Hair and grit must be kept out of a wheel motor where its turning plastic cover runs round a fixed aluminium neck, 24.2 mm in diameter. The cover offers a pocket 31 mm across, open toward a fixed flange 2 mm from the pocket's floor; the neck meets that flange in a 0.5 mm fillet. The cover turns at up to 210 rpm. Drag should stay low, because the motor has only 0.25 N m of continuous torque, and floors are damp rather than flooded. The seal is needed 100,000 times a year.

Rubbing speed is only π × 0.0242 × 3.5 = 0.27 m/s, and the enemy is hair and grit more than standing water. Soft wool felt, oiled, suits that with less drag than a rubber lip, and it is simply die cut from sheet.

The outside is 31 mm, to fill the pocket. The bore is 23.8 mm, which squeezes the felt by 0.4 mm on the diameter, so it still touches if the cover runs slightly out of true.

It is 1.5 mm thick. That leaves 0.5 mm to the flange and ends the felt where the neck's fillet begins, so it rubs on the straight part only. It will not stop water under pressure, and its drag needs a test.

The model, in build123d:

```python
"""Felt ring."""

from build123d import *

NECK_D = 24.2
FELT_D, FELT_T, FELT_SQUEEZE = 31, 1.5, 0.4  # on the diameter; soft felt, oiled once it is glued in
outer = FELT_D
bore = NECK_D - FELT_SQUEEZE
height = FELT_T

with BuildPart() as plain:
    with BuildSketch():
        Circle(outer / 2)
        Circle(bore / 2, mode=Mode.SUBTRACT)
    extrude(amount=height)

result = plain.part
```
